A lidar head on a household robot spins at 300 rpm, day after day. This part joins the head to its bearing, takes the belt and signals the angle. Datum: spin axis, heights above the floor, mm.
- Bearing: 20 x 32 x 7, z 58 to 65; this part fits its inner ring.
- Fixed coil post on the axis: 14 across, to z 69.
- Belt: round, 1.5 thick, at z 68; motor pulley 7 across at the groove, 2,100 rpm.
- Head: 64 across, underside z 70, three holes at radius 23.6 (30°, 150°, 270°) with recesses 7.5 across and 1.9 deep.
- Light gate: slot at radius 27.4, 3 wide, floor z 64.2, top 65.8. It needs 15 marks a turn, one different.
- Fixed screw heads at radius 18.5 reach z 67.3.
- Torque 4 mN·m, 12 at start.
- Quantity: 50,000 a year.

The belt face sets the speed: at radius 28 the ratio is (28 + 0.75) / (3.5 + 0.75) = 6.8, so 2,100 rpm becomes about 310. A flange below and the head above keep the belt on. The mould parts at that flange, so no seam crosses the belt face.

I mould it in acetal, which is stable and wears slowly. The hub has a 16 bore, 1 clear of the coil post. A full press fit would vary with shrinkage, so 15 small ribs stand 0.06 over the bearing's radius and crush to size.

The disc's underside is at z 68.2, 0.9 above the fixed screw heads. Screws for the head are sunk in bosses that also centre it, so their heads clear everything below.

Fifteen teeth hang into the light gate with 0.4 below them. Each spans 12°, except one of 6° that marks zero.

The part in build123d (millimetres):

```python
"""Turntable. The belt runs between its flange and the head; the ring of teeth passes the light gate"""

from math import cos, radians, sin, tan
from build123d import *

DRAFT = 1.0
LEAST_DRAFT = 0.6
SMALL_CLEAR_D = 2.5
EAR_T = 2
LIDAR_BASE_Z = 62
LIDAR_BEARING_Z = 58
BELT_Z = 68
HEAD_Z = 70
HEAD_SINK = 1.9
TURNTABLE_R = 28
HEAD_SCREW_R = 23.6
INDEX_TEETH = 15
ADD = Mode.ADD
CUT = Mode.SUBTRACT
FOOT = (Align.CENTER, Align.CENTER, Align.MIN)


def polar(r, angle, centre=(0, 0)):
    return centre[0] + r * cos(radians(angle)), centre[1] + r * sin(radians(angle))


def outline(*corners):
    """A polygon; a third number rounds that corner."""
    turn = sum(a[0] * b[1] - a[1] * b[0] for a, b in zip(corners, corners[1:] + corners[:1]))
    with BuildSketch() as s:
        Polygon(*[c[:2] for c in corners][::1 if turn > 0 else -1], align=None)
        for x, y, *r in corners:
            if r and r[0]:
                fillet(s.vertices().sort_by_distance((x, y, 0))[0], r[0])
    return s.sketch


def rect(x0, x1, y0, y1, r=0):
    return outline((x0, y0, r), (x1, y0, r), (x1, y1, r), (x0, y1, r))


def drafted(sketch, z0, z1, mode=ADD, taper=DRAFT):
    """Extrudes a sketch from z0 to z1; it narrows toward z1."""
    way = (0, 0, 1 if z1 > z0 else -1)
    with BuildPart() as feature:
        extrude(Plane.XY.offset(z0) * sketch, abs(z1 - z0), dir=way)
        draft([f for f in feature.faces() if abs(f.normal_at().Z) < 0.5], Plane((0, 0, z0), z_dir=way), taper)
    add(feature.part, mode=mode)


def rod(d, z0, z1, mode=ADD):
    with Locations((0, 0, min(z0, z1))):
        Cylinder(d / 2, abs(z1 - z0), align=FOOT, mode=mode)


def peg(d, z0, z1, mode=ADD, taper=LEAST_DRAFT):
    """A drafted boss or cored hole, d across at its tip z1."""
    root = d / 2 + abs(z1 - z0) * tan(radians(taper))
    with Locations((0, 0, min(z0, z1))):
        Cone(*((root, d / 2) if z1 > z0 else (d / 2, root)), abs(z1 - z0), align=FOOT, mode=mode)


def turned(*profile, arc=360, mode=ADD):
    """Revolves a profile of (r, z) about z; a part turn is centred on +y."""
    with BuildPart() as feature:
        revolve(Rot(0, 0, 90 - arc / 2) * (Plane.XZ * outline(*profile)), Axis.Z, arc)
    add(feature.part, mode=mode)


LIDAR_BEARING, LIDAR_TOP_Z = (20, 32, 7), LIDAR_BASE_Z + EAR_T
CRUSH_RIBS, CRUSH_W, CRUSH = 15, 1.8, 0.08  # ribs that grip the bearing's inner ring
HEAD_SCREWS = [polar(HEAD_SCREW_R, a) for a in (30, 150, 270)]
TABLE_Z = HEAD_Z - 1.8

shoulder, r = LIDAR_BEARING_Z + LIDAR_BEARING[2], LIDAR_BEARING[0] / 2
bore, crest = r - 2, r + CRUSH * 0.75
with BuildPart() as table:
    turned((bore + 0.12, LIDAR_BEARING_Z), (r - 0.3, LIDAR_BEARING_Z), (r - 0.2, shoulder), (11.4, shoulder), (11.5, TABLE_Z), (TURNTABLE_R - 1.8, TABLE_Z),
           (TURNTABLE_R - 1.8, BELT_Z - 1.9), (TURNTABLE_R + 1.6, BELT_Z - 1.9), (TURNTABLE_R + 1.6, BELT_Z - 0.9), (TURNTABLE_R, BELT_Z - 0.8), (TURNTABLE_R, HEAD_Z), (bore, HEAD_Z))
    with PolarLocations(0, CRUSH_RIBS):
        drafted(rect(r - 1, crest, -CRUSH_W / 3, CRUSH_W / 3), shoulder, LIDAR_BEARING_Z + 0.6, taper=LEAST_DRAFT)
    for k in range(INDEX_TEETH):
        with Locations(Rot(0, 0, 360 * k / INDEX_TEETH)):
            turned((TURNTABLE_R - 1.2, LIDAR_TOP_Z + 0.6), (TURNTABLE_R, LIDAR_TOP_Z + 0.6), (TURNTABLE_R, BELT_Z - 1.9), (TURNTABLE_R - 1.2, BELT_Z - 1.9), arc=12 if k else 6)
    # bosses that locate the head, and sink the screws' heads clear of the light gate
    with Locations(*HEAD_SCREWS):
        peg(7.2, HEAD_Z, HEAD_Z + HEAD_SINK)
        peg(4.6, TABLE_Z, TABLE_Z + HEAD_SINK, CUT)
        rod(SMALL_CLEAR_D, TABLE_Z, HEAD_Z + HEAD_SINK, CUT)

result = table.part
```
